The cap closes the top of a drone motor's spinning bell. It joins the propeller, the magnet ring and the shaft, at up to 7,200 rpm. Depths are measured down from the propeller's seat.

- Propeller: hub 38 mm across, with two M4 screws 24 mm apart that reach 7 mm into the cap.
- Shaft: 13.03 mm where it is pressed in. Its head, 16 × 1.9 mm, must lie sunk. A screw pulls head and bearings together with 4.5 kN, through the cap.
- Shim on the upper bearing: 18 mm across, at 12.5. It lies inside a fixed tube of 24 mm bore and 30 mm outside, whose top is at 9.
- Magnet ring: 77 mm bore, 80 mm outside, top face at 3, to be bonded.
- Fixed coils: up to 6.5, between 20 and 35 mm from the axis.

Thrust peaks near 150 N and torque at 4.5 N m. The motor is cooled by air drawn through it. 320 a year.

Runout is the enemy at 7,200 rpm. The cap is turned from 6061-T6, with nose, magnet spigot and shaft bore cut in one chucking.

A 19 mm nose reaches down inside the fixed tube to the shim. The 4.5 kN clamp thus runs straight through metal. Under the shaft's head it presses on a ring from 13 to 16 across, 68 mm², at 66 MPa, which this alloy bears. The press fit only centres.

The spigot is 76.97, so the magnet ring has 0.03 of play for adhesive and still runs true. The web is 4 thick and clears the coils by 1.

Under the propeller the middle thickens to 7.5, to give its M4 screws their full thread. At peak torque each takes 4.5 / 0.024 = 190 N.

Eight 14 mm windows let air through. The spokes between them are nearly 8 wide, and the even spacing keeps the balance.

The part in CadQuery (millimetres):

```python
"""Rotor cap. z = 0 is the motor's mounting face, and z points up; the propeller's seat is at z = 38."""

import cadquery as cq

LEAD = 0.5  # chamfer of nose and rim; the spigot has half of it
SLIP = 0.1  # play round the shaft's head, on each side
MOTOR_D = 80
MOTOR_H = 38
PILOT_H = 6
STEM_H = 29
COOL_R = 28.5
CAP_COOL_D = 14
COOL_HOLES = 8
BEARING_W = 6
BEARING_SPAN = 25
RING_ID = 77
RING_Z = 8
RING_H = 27
CAP_UNDER, CAP_TOP, CAP_HUB_D, SPIGOT_PLAY = 32.5, 36.5, 34, 0.03  # each finished rotor is balanced to G6.3 with dabs of putty, which aren't drawn
SHAFT_HEAD_D = 16
SHAFT_HEAD_H = 2  # depth of the pocket, in which the head lies 0.1 sunk
CAP_BORE = 13
SHIM = (18, 0.5)  # DIN 988
CAP_HUB_Z, CAP_NOSE_D, CAP_NOSE_Z = STEM_H + 1.5, 19, BEARING_SPAN - PILOT_H + BEARING_W + SHIM[1]  # the cap's nose reaches into the stem
PROP_HUB_D = 38
PROP_SCREW_R = 12

PROP_HOLES = [(0, -PROP_SCREW_R), (0, PROP_SCREW_R)]
CAP_SEAT = RING_Z + RING_H
CAP_SPIGOT_D = RING_ID - SPIGOT_PLAY
CAP_BELOW = [(CAP_NOSE_D / 2 - LEAD, CAP_NOSE_Z), (CAP_NOSE_D / 2, CAP_NOSE_Z + LEAD), (CAP_NOSE_D / 2, CAP_HUB_Z), (CAP_HUB_D / 2, CAP_HUB_Z), (CAP_HUB_D / 2, CAP_UNDER), (CAP_SPIGOT_D / 2 - LEAD / 2, CAP_UNDER),
             (CAP_SPIGOT_D / 2, CAP_UNDER + LEAD / 2), (CAP_SPIGOT_D / 2, CAP_SEAT), (MOTOR_D / 2, CAP_SEAT)]
CAP_ABOVE = [(MOTOR_D / 2, CAP_TOP - LEAD), (MOTOR_D / 2 - LEAD, CAP_TOP), (PROP_HUB_D / 2 + MOTOR_H - CAP_TOP, CAP_TOP), (PROP_HUB_D / 2, MOTOR_H)]

cap = (
    cq.Workplane("XZ")
    .polyline([(0, CAP_NOSE_Z), *CAP_BELOW, *CAP_ABOVE, (0, MOTOR_H)])
    .close()
    .revolve(360, (0, 0, 0), (0, 1, 0))
    .copyWorkplane(cq.Workplane("XY", origin=(0, 0, MOTOR_H)))
    .pushPoints([(0, 0)])
    .cboreHole(CAP_BORE, SHAFT_HEAD_D + 2 * SLIP, SHAFT_HEAD_H)
    .pushPoints(PROP_HOLES)
    .hole(4)
    .polarArray(COOL_R, 0, 360, COOL_HOLES)
    .hole(CAP_COOL_D)
)

result = cap
```
